A push rod in a musical toy moves a lever, and this part passes on the motion. The rod is 2.5 mm drawn steel, level, and travels 4 mm each way, 5 mm to its stops. The lever carries an upright 2 mm steel pin beside the rod. Its axis is 3.3 mm from the rod's axis at mid stroke and 3.8 mm at the stops; it reaches 5 mm below the rod's axis. The lever itself passes 6 mm above that axis.

The part must carry the pin both ways with little lost motion. If somebody holds the lever, it must slide along the rod instead of forcing it: a 4.2 mm coil spring pushes it with 0.9 N, rising to 1.4 N, against an 8 mm collar on the rod. The rod may turn about its own axis. Two strokes a second at most, lightly oiled. 200 are wanted each year.

Because the rod may turn, a slot cut on one side could lose the pin. A groove all the way round can't, so the part is a grooved brass bobbin, made complete on the lathe.

The groove is 2.1 mm wide and gives the 2 mm pin 0.1 mm of play. Its floor is 3.8 mm across. At mid stroke the pin's near side is 2.3 mm from the rod's axis, so it clears the floor by 0.4 mm. The outside is 10 mm: at the stops the pin's far side is at 4.8 mm, still within the 5 mm radius, and the lever passes 1 mm above.

The bore is reamed to 2.6 mm, free enough to slide under a spring of 0.9 N, and leaves 0.6 mm of wall under the groove. At 6 mm long, the bobbin has a cheek of nearly 2 mm on each side of the pin, and flat ends for spring and collar. Brass slides well on steel.

The part in CadQuery (millimetres):

```python
"""Slider."""

import cadquery as cq

RUN = 0.1  # plain bearings on drawn rod
LEAD_IN = 0.3
ROD_D = 2.5
TILLER_PIN_D = 2
SLIDER_D, SLIDER_L, SLIDER_NECK_D, SLIDER_GROOVE = 10, 6, 3.8, TILLER_PIN_D + RUN

groove = (
    cq.Workplane("XY")
    .workplane(offset=SLIDER_L / 2)
    .circle(SLIDER_D / 2)
    .circle(SLIDER_NECK_D / 2)
    .extrude(SLIDER_GROOVE / 2, both=True)
)

slider = (
    cq.Workplane("XY")
    .circle(SLIDER_D / 2)
    .extrude(SLIDER_L)
    .edges("%CIRCLE")
    .chamfer(LEAD_IN)
    .cut(groove)
    .faces(">Z")
    .workplane(origin=(0, 0, SLIDER_L))
    .hole(ROD_D + RUN)
)

result = slider
```
